The mower's battery goes in from below, through a hole in the sealed chassis. This part closes the hole and carries the pack.

Datum: the underside of the chassis floor, at the middle of the hole; heights upward.
- The hole is 39 x 79 mm.
- The pack is 38 x 78 mm, weighs 0.44 kg, and must stand with its foot at +2 mm. A foam pad above presses it down.
- Two 3.9 x 16 mm thread-forming screws go up into the floor, on the long centre line, 47.5 mm either side of the middle.
- A closed-cell foam gasket, 3 mm thick, is glued to this part: 39 x 79 mm inside, 47.6 x 87 mm outside. It seals best squeezed to about 2.1 mm.

Hose jets and splashed mud hit it from below. Owners change the battery themselves, so it must survive careless tightening. 20,000 a year.

Two screws have to squeeze a gasket evenly over 87 mm, so stiffness comes first. That leads to PA6-GF30, injection moulded, in a plate 4.2 mm thick, 48 x 104 mm.

Careless tightening is met with two solid collars round the screw holes. They stand 2.1 mm high, just outside the gasket, and land on the chassis floor. The foam is then squeezed by 30%, however hard the screws are turned.

The pack stands on a closed frame, 36 x 76 mm, with walls about 2 mm thick. It rises 4.1 mm from the plate, through the gasket and into the hole, and so brings the pack's foot to +2 mm. It clears the hole by about 1.5 mm on each side, and it also stiffens the plate as a rib would.

With 6.3 mm of lid and gap under their heads, the 16 mm screws reach nearly 10 mm into the floor.

All features rise from one face, so the mould parts there, without slides.

CAD program (FreeCAD, mm):

```python
"""Battery lid. The top of its plate is z = 0, which lies 2.1 mm below the underside of the chassis floor"""

import math
import FreeCAD as App
import Part
from FreeCAD import Vector

FINE = 0.011  # 0.6 degrees, on ribs, bosses and bores
CLEAR = 4.4
BATTERY = (38, 78, 94)
LID_SCREWS = (-47.5, 47.5)


def oblong(length, width, radius, z, inset=0.0):
    """A rounded rectangle at height z, moved inward by inset, as a wire."""
    x, y, r = length / 2 - inset, width / 2 - inset, radius - inset
    k = r * (1 - math.sqrt(0.5))
    # start, middle and end of each corner's arc
    turns = [
        (Vector(-x, -y + r, z), Vector(-x + k, -y + k, z), Vector(-x + r, -y, z)),
        (Vector(x - r, -y, z), Vector(x - k, -y + k, z), Vector(x, -y + r, z)),
        (Vector(x, y - r, z), Vector(x - k, y - k, z), Vector(x - r, y, z)),
        (Vector(-x + r, y, z), Vector(-x + k, y - k, z), Vector(-x, y - r, z)),
    ]
    edges = []
    for turn, after in zip(turns, turns[1:] + turns[:1]):
        edges.append(Part.Arc(*turn).toShape())
        edges.append(Part.LineSegment(turn[-1], after[0]).toShape())
    return Part.Wire(edges)


def block(plan, *levels):
    """A drafted body through the plan (length, width, radius) at each (height, inset)."""
    return Part.makeLoft([oblong(*plan, z, inset) for z, inset in levels], True, True)


def rib(plan, root, tip, slope=FINE):
    """The outline at tip, growing by its draft toward root."""
    return block(plan, (root, -slope * abs(tip - root)), (tip, 0))


def peg(d, root, tip, at, slope=FINE):
    """A boss along z, d across at its tip."""
    return Part.makeCone(d / 2 + slope * abs(tip - root), d / 2, tip - root, Vector(at[0], at[1], root))


def rod(d, z0, z1, at):
    return Part.makeCylinder(d / 2, z1 - z0, Vector(at[0], at[1], z0))


GASKET_GAP = 2.1
LID_T = 4.2
LID_FRAME = 4.1

lid_plan = (BATTERY[0] + 10, 2 * LID_SCREWS[1] + 9, 14)
lid = block(lid_plan, (-LID_T, 0.3), (0, 0))
for y in LID_SCREWS:
    lid = lid.fuse(peg(7.6, -1, GASKET_GAP, (0, y)))
    lid = lid.cut(rod(CLEAR, -LID_T - 1, GASKET_GAP + 1, (0, y)))

# the pack stands on this frame
frame_plan = (BATTERY[0] - 2, BATTERY[1] - 2, 3)
frame = rib(frame_plan, -1, LID_FRAME).cut(block(frame_plan, (-2, 2.1), (LID_FRAME + 1, 1.9)))
lid = lid.fuse(frame).removeSplitter()

result = lid
Part.show(result)
```
